Design the first half of a welding robot's forearm. It turns ±170° on a reducer and carries the wrist fork. Datum: the reducer's output face, x forward.

The output is Ø70 with eight M5 threads on a 57 mm circle; a Ø20 cable sleeve passes its centre, and has a Ø40 flange in front for four M3 screws on a 31 mm circle. The fork's joint face, 100 mm wide and 98 mm high, must lie at x = 198. It has a Ø84 spigot 4 mm long, and four M6 screws that cross the face 40.8 mm to the side and 30 mm up and down, and lean outward by 12° toward the front. A Ø6 dowel crosses it too, 22 mm to the left and 42 mm up. A fixed neck ends at x = −4. It has a zero mark on its right side, 71 mm from the axis, and the forearm needs one to match, and two M4 threads 24 mm apart on the same side for a hose clip.

Behind the forearm a ring rides on the output, its front at x = −3, and turns with the forearm until its tab meets a pin in the neck. The ring's two Ø8 stop pins point forward to x = 5, 43 mm from the axis. Each must push on polyurethane cords of Ø8 × 34 on either side of it, 95 N m in all. Inside, two 6 mm cables need room for a loose coil, bent to 45 mm at the tightest. Bending reaches 180 N m. Every gram loads the shoulder. 400 a year.

Low weight and a cable coil both call for a hollow link. I cast it in A356 round one core, with 6 mm walls.

It starts nearly round at the reducer and becomes eight-sided, 130 mm wide and 98 mm high, at the fork. That leaves about 118 × 86 mm inside for the coil. The top and bottom walls alone carry 180 N m at about 3 MPa, so casting sets the wall, not strength.

The rear web is 16 mm thick, faced to 12 mm under the M5 heads. They go in from the front through the fork's Ø84 register, which also gives the core its way out. A 3 mm deep register centres the tube on the output.

Two curved tracks, 10 mm wide and 9 mm deep, are milled in the rear face at a radius of 43 mm. Each holds one pin between two cords.

CAD program (build123d, mm):

```python
"""Forearm tube. x runs forward along the roll axis, J4, and z up; the reducer's output face, the brief's datum, lies at x = 194."""

import math
from functools import cache
from typing import NamedTuple
from build123d import *

X, Y, Z = Vector(1, 0, 0), Vector(0, 1, 0), Vector(0, 0, 1)
SHOULDER_X, SHOULDER_Z = 110, 395
UPPER_ARM = 625
OFFSET = 125
LEAN, RISE = 38.5, 40.5
WORLD = Location()
SHOULDER = Pos(SHOULDER_X, 0, SHOULDER_Z)
ARM = SHOULDER * Rot(0, -90 - LEAN, 0)  # x along the upper arm
ARM_END = ARM * Pos(UPPER_ARM, 0, 0)
ELBOW = ARM_END * Rot(0, 90 + LEAN - RISE, 0)  # on J3, x along the forearm
ROLL = ELBOW * Pos(0, 0, OFFSET)  # on J4
STOCK = 3
DRAFT = 1.2
LEAD_IN = 0.5
DRILL_POINT = 140
PITCH = {3: 0.5, 4: 0.7, 5: 0.8, 6: 1, 8: 1.25, 10: 1.5, 16: 1.5, 20: 1.5, 25: 1.5}  # fine from M16
TAP_DRILL = {3: 2.5, 4: 3.3, 5: 4.2, 6: 5, 8: 6.8, 10: 8.5, 16: 14.5, 20: 18.5, 25: 23.5}
CLEARANCE = {3: 3.4, 4: 4.5, 5: 5.5, 6: 6.6, 8: 9, 10: 11}
COUNTERBORE = {3: 6, 4: 8, 5: 10, 6: 11, 8: 15, 10: 18}
SLIP = 0.02
MARK_WIDTH = 3


def facing(frame, way, x=0.0, y=0.0, z=0.0, across=None):
    """A place on a face of a link; its z points the way that the face looks."""
    return frame * Plane((x, y, z), x_dir=across or (Y if abs(way.X) == 1 else X), z_dir=way).location


def polar(radius, angle):
    return radius * math.cos(math.radians(angle)), radius * math.sin(math.radians(angle))


def ring(count, circle, start=0.0):
    return [polar(circle / 2, start + k * 360 / count) for k in range(count)]


def corners(width, height):
    return [(i * width / 2, j * height / 2) for i, j in ((1, 1), (-1, 1), (-1, -1), (1, -1))]


class Holes(NamedTuple):
    """Drilled holes, from the face at `at` downward."""

    name: str
    at: Location
    spots: list
    d: float
    depth: float
    thread: int = 0
    tap: float = 0
    sink: tuple = ()  # counterbore above the face: diameter, height
    through: bool = False
    reamed: bool = False
    point: float = DRILL_POINT
    mouth: float = 0  # a countersink of 90 degrees: its diameter at `at`


class Seat(NamedTuple):
    """A round bore or spot face that rises from its floor at `at`."""

    name: str
    at: Location
    d: float
    height: float
    fit: bool = False  # a register: finished, with a lead-in at its mouth
    spots: list = [(0, 0)]
    spigot: tuple = ()  # left standing in the middle: diameter, height
    lead: float | None = None

    @property
    def chamfer(self):
        return LEAD_IN * self.fit if self.lead is None else self.lead


class Flat(NamedTuple):
    """A milled face at `at`."""

    name: str
    at: Location
    length: float
    width: float
    height: float = 12
    corner: float = 10


class Track(NamedTuple):
    """A milled groove with round ends, on an arc about `at` and to either side of its x."""

    name: str
    at: Location
    radius: float
    angle: float  # from the middle to the centre of either end
    width: float
    height: float


class Screws(NamedTuple):
    """Cap screws whose heads bear at `at`, and which clamp `grip` millimetres."""

    name: str
    size: int
    length: int
    grip: float
    at: Location
    spots: list

    def places(self):
        return [self.at * Pos(*spot) for spot in self.spots]

    @property
    def title(self):
        return self.name.partition(",")[0]

    def clear(self, sink=0.0, depth=None):
        bore = (COUNTERBORE[self.size], sink) if sink else ()
        return Holes(self.title, self.at, self.spots, CLEARANCE[self.size], depth or self.grip, sink=bore, through=True)

    def tapped(self, through=0.0, deeper=0.0):
        return threads(self.title, self.at * Pos(0, 0, -self.grip), self.spots, self.size, self.length - self.grip + deeper, through)


def threads(name, at, spots, size, engaged, through=0.0):
    tap = through or math.ceil(2 * (engaged + 1.6 * PITCH[size])) / 2
    return Holes(name, at, spots, TAP_DRILL[size], through or tap + math.ceil(4 * PITCH[size]) / 2, size, tap, through=bool(through))


def dowels(name, at, spots, d, depth):
    return Holes(name, at, spots, d, depth, reamed=True)


def zero_mark(at, length, height):
    """One of the two grooves that stand in line when an axis is at zero."""
    return Flat("zero mark", at, length, MARK_WIDTH, height, MARK_WIDTH / 2)


class Round(NamedTuple):
    """A turned shape along z: rows of (diameter, from, to), outside and inside."""

    outer: list
    inner: list = []


ZERO_LUG = (15, 16)
ZERO_LUG_Y = -71
ROLL_FACE_X = 194
RING_PIN = (8, 14)
ROLL_BUFFER, ROLL_BUFFER_NIP, TRACK_R, TRACK_SIZE = (8, 34), 0.2, 43, (10, 9)
SLEEVE_D = 20
ROLL_OUTPUT = Round([(51.9, -3, 12.5), (70, 12.5, 34)], [(50.1, -3, 12), (30.1, 12, 26), (22, 26, 34)])
DOWEL = (6, 14)
TUBE_X, TUBE_END_X, TUBE_WALL, TUBE_FLANGE, TUBE_WEB = 191, 392, 6, 12, 16
SIDE, SIDE_FLAT, FACET, HALF_HEIGHT = 65, 28, 29, 49  # flat side: how far out, half its height; slope of the facets
TUBE_ROWS = [(TUBE_X - STOCK, 65), (240, 60), (320, HALF_HEIGHT), (TUBE_END_X + STOCK, HALF_HEIGHT)]  # x, half height
TUBE_SWELL = [(64, TUBE_X - 8), (64.5, TUBE_X + 2), (72, 208), (78, 240), (80, TUBE_END_X + 8)]  # radius, x
FORK_SPIGOT, EYES_X, EYES_APART = (84, 4), (325, -50), 24
TRACKS = [facing(ROLL, -X, TUBE_X + TRACK_SIZE[1], across=way) for way in (-Y, Y)]
ROLL_SLEEVE_AT = facing(ROLL, X, ROLL_FACE_X + TUBE_FLANGE)
ROLL_OUTPUT_SCREWS = Screws("Roll output screw", 5, 20, TUBE_FLANGE, ROLL_SLEEVE_AT, ring(8, 57, 22.5))
SLEEVE_SCREWS = Screws("Sleeve screw", 3, 8, 3, ROLL_SLEEVE_AT * Pos(0, 0, 3), ring(4, 31))
FORK_WEB, FORK_SCREW_Y, FORK_SCREW_Z, SPLAY = 12.5, 43.5, 30, 12  # each pair leans out, so that a straight driver reaches it from the open side
FORK_SCREWS = [Screws("Fork screw", 6, 25, FORK_WEB / math.cos(math.radians(SPLAY)), facing(ROLL * Pos(TUBE_END_X + FORK_WEB, side * FORK_SCREW_Y) * Rot(0, 0, side * SPLAY), X),
    [(0, -FORK_SCREW_Z), (0, FORK_SCREW_Z)]) for side in (-1, 1)]
FORK_DOWEL_AT, FORK_DOWEL = facing(ROLL, X, TUBE_END_X), [(22, 42)]


def outline(points):
    """A closed sketch through the points; a third number rounds that corner."""
    if sum(a[0] * b[1] - b[0] * a[1] for a, b in zip(points, [*points[1:], points[0]])) < 0:
        points = points[::-1]
    with BuildSketch() as sketch:
        Polygon(*(p[:2] for p in points), align=None)
        for p in points:
            if len(p) > 2:
                fillet(sketch.vertices().sort_by_distance((*p[:2], 0))[0], p[2])
    return sketch.sketch


def rectangle(width, height, radius, x=0.0, y=0.0):
    if 2 * radius >= height:
        return Pos(x, y) * slot(width, height)
    return outline([(x + u, y + v, radius) for u, v in corners(width, height)])


def slot(length, width):
    with BuildSketch() as sketch:
        SlotOverall(length, width)
    return sketch.sketch


def spin(points, at=WORLD, mode=Mode.ADD):
    """Revolves (radius, z) points about the z of `at`."""
    return revolve(at * (Plane.XZ * outline(points)), Axis(at.position, Plane(at).z_dir), mode=mode)


def rise(sketch, at, height, draft=DRAFT, mode=Mode.ADD):
    """Extrudes a sketch from `at`, up or down, narrowing by the draft."""
    with BuildPart() as prism:
        extrude(sketch, abs(height), taper=draft)
    add(at * (prism.part if height > 0 else prism.part.mirror(Plane.XY)), mode=mode)


def flank(rows, inside=False, lead=LEAD_IN):
    """The (radius, z) line of rows of diameters, with a lead-in on each edge that stands out."""
    way, points = -1 if inside else 1, []
    for k, (d, start, end) in enumerate(rows):
        for z, other, along in ((start, rows[k - 1] if k else None, 1), (end, rows[k + 1] if k + 1 < len(rows) else None, -1)):
            proud = way * (d - other[0]) / 2 if other else 2 * lead
            size = min(lead, (end - start) / 4) if proud >= 2 * lead else 0
            points += [(d / 2 - way * size, z), (d / 2, z + along * size)][::along] if size else [(d / 2, z)]
    return points


def tool_of(feature):
    """What a feature takes away at one spot, in its own place."""
    with BuildPart() as tool:
        if isinstance(feature, Flat):
            extrude(rectangle(feature.length, feature.width, feature.corner), feature.height)
        elif isinstance(feature, Track):
            with BuildSketch():
                with BuildLine(mode=Mode.PRIVATE) as middle:
                    CenterArc((0, 0), feature.radius, -feature.angle, 2 * feature.angle)
                SlotArc(middle.edge(), feature.width)
            extrude(amount=feature.height, dir=Z)
        elif isinstance(feature, Seat):
            r, top = feature.d / 2, feature.height
            floor = [(0, feature.spigot[1]), *flank([(feature.spigot[0], -2, feature.spigot[1])])[:1:-1], (feature.spigot[0] / 2, 0)] if feature.spigot else [(0, 0)]
            mouth = [(r, top - feature.chamfer), (r + feature.chamfer, top)] if feature.chamfer else [(r, top)]
            spin([*floor, (r, 0), *mouth, (0, top)])
        else:
            r, over = (feature.thread or feature.d) / 2, 1.5
            head = [(0, feature.sink[1]), (feature.sink[0] / 2, feature.sink[1]), (feature.sink[0] / 2, 0), (r, 0)] if feature.sink else [(0, over), (r, over)]
            if feature.mouth:
                head = [(0, over), (feature.mouth / 2 + over, over), (r, r - feature.mouth / 2)]
            if feature.through:
                spin([*head, (r, -feature.depth - over), (0, -feature.depth - over)])
            else:
                core = [(r, -feature.tap), (feature.d / 2, -feature.tap)] if feature.thread else []
                spin([*head, *core, (feature.d / 2, -feature.depth), (0, -feature.depth - feature.d / 2 / math.tan(math.radians(feature.point / 2)))])
    return tool.part


def machine(features, place=WORLD):
    """Cuts the features out of the part in hand, which sits at `place` in the robot."""
    for feature in features:
        at, tool = place.inverse() * feature.at, tool_of(feature)
        add([at * Pos(*spot) * tool for spot in getattr(feature, "spots", [(0, 0)])], mode=Mode.SUBTRACT)


def zero_lug(x):
    rise(rectangle(ZERO_LUG[0] + 3, ZERO_LUG[1], 3), facing(WORLD, -Y, x, -58), -58 - ZERO_LUG_Y, 3)


def roll_mark(x):
    return zero_mark(facing(ROLL, -Y, x, ZERO_LUG_Y + 2), ZERO_LUG[0] + 2, 3)


def octagon(x, half_height, wall=0.0):
    """The forearm's section: flat sides, a facet above and below each, and a slight ridge on the parting."""
    side, top, flat = SIDE - wall, half_height - wall, SIDE_FLAT - wall / 4
    shoulder = side - (top - flat) * math.tan(math.radians(FACET))
    half = [(shoulder, top, 4), (side, flat, 6), (side, -flat, 6), (shoulder, -top, 4), (0, -top - 1)]
    return facing(WORLD, X, x) * outline([*half, *((-p[0], -p[1], *p[2:]) for p in half)])


@cache
def tube_skin():
    with BuildPart() as skin:
        loft([octagon(x + k, h) for (x, h), k in zip(TUBE_ROWS, (-9, 0, 0, 9))], ruled=True)
        spin([(0, TUBE_SWELL[0][1]), *TUBE_SWELL[:2], *((*p, 60) for p in TUBE_SWELL[2:4]), TUBE_SWELL[4], (0, TUBE_SWELL[4][1])], facing(WORLD, X), Mode.INTERSECT)
        extrude(outline([(TUBE_X - 2, -80), (TUBE_X - 4, 0), (TUBE_X - 2, 80), (TUBE_END_X + 2, 80), (TUBE_END_X + 4, 0), (TUBE_END_X + 2, -80)]), 90,
            both=True, mode=Mode.INTERSECT)
        zero_lug(TUBE_X + ZERO_LUG[0] / 2 - 1)
    return skin.part


@cache
def tube_room():
    with BuildPart() as room:
        back, front = ROLL_FACE_X + TUBE_WEB, TUBE_END_X - TUBE_FLANGE
        loft([octagon(x, h, TUBE_WALL) for x, h in ((back, 59), (TUBE_ROWS[1][0], 59), TUBE_ROWS[2], (front, HALF_HEIGHT))], ruled=True)
        spin([(0, back - 1), (61, back - 1), (71, 240), (71, front + 1), (0, front + 1)], facing(WORLD, X), Mode.INTERSECT)
        spin([(0, front - 5), (39, front - 5), (39, TUBE_END_X + 50), (0, TUBE_END_X + 55)], facing(WORLD, X))
        rise(slot(EYES_APART + 16, 16), facing(WORLD, Y, EYES_X[0], -SIDE + 2, across=Z), 11, 8, Mode.SUBTRACT)
    return room.part


@cache
def tube_casting():
    with BuildPart() as casting:
        add(tube_skin())
        add(tube_room(), mode=Mode.SUBTRACT)
    return casting.part


TRACK_RUN = RING_PIN[0] / 2 + ROLL_BUFFER[1] - 2 * ROLL_BUFFER_NIP - math.sqrt(TRACK_SIZE[0] ** 2 - ROLL_BUFFER[0] ** 2) / 2  # a buffer's rim bears in the round end
TUBE_BACK = [
    Flat("back face", facing(ROLL, -X, TUBE_X), 170, 170),
    Seat("reducer register", facing(ROLL, -X, ROLL_FACE_X), ROLL_OUTPUT.outer[-1][0] + SLIP, ROLL_FACE_X - TUBE_X, True),
    Seat("sleeve bore", facing(ROLL, -X, ROLL_FACE_X + TUBE_WEB + 1), SLEEVE_D, TUBE_WEB + 1, True),
    ROLL_OUTPUT_SCREWS.clear(depth=TUBE_WEB)._replace(at=facing(ROLL, -X, ROLL_FACE_X)),
    SLEEVE_SCREWS.tapped(TUBE_WEB)._replace(at=facing(ROLL, -X, ROLL_FACE_X)),
    *(Track("buffer track", at, TRACK_R, math.degrees(TRACK_RUN / TRACK_R), *TRACK_SIZE) for at in TRACKS),
]
TUBE_FRONT = [
    Flat("front face", facing(ROLL, X, TUBE_END_X), 170, 150),
    Seat("fork register", facing(ROLL, X, TUBE_END_X - TUBE_FLANGE - 1), FORK_SPIGOT[0], TUBE_FLANGE + 1, True),
    Seat("sleeve face", ROLL_SLEEVE_AT, 41, 6),
    Seat("screw faces", ROLL_SLEEVE_AT, 15, 6, spots=ROLL_OUTPUT_SCREWS.spots),
    dowels("fork dowel", FORK_DOWEL_AT, FORK_DOWEL, DOWEL[0] - SLIP, DOWEL[1] / 2 + 1.5),
]
TUBE_PORTS = [pair.tapped(TUBE_FLANGE + 0.5) for pair in FORK_SCREWS]
TUBE_SIDE = [roll_mark(TUBE_X + ZERO_LUG[0] / 2 - 4), threads("hose clip holes", facing(ROLL, -Y, EYES_X[0], -SIDE), [(0, -EYES_APART / 2), (0, EYES_APART / 2)], 4, 6)]

with BuildPart() as tube:
    add(tube_casting())
    machine(TUBE_BACK + TUBE_FRONT + TUBE_SIDE + TUBE_PORTS, ROLL)

result = tube.part
```
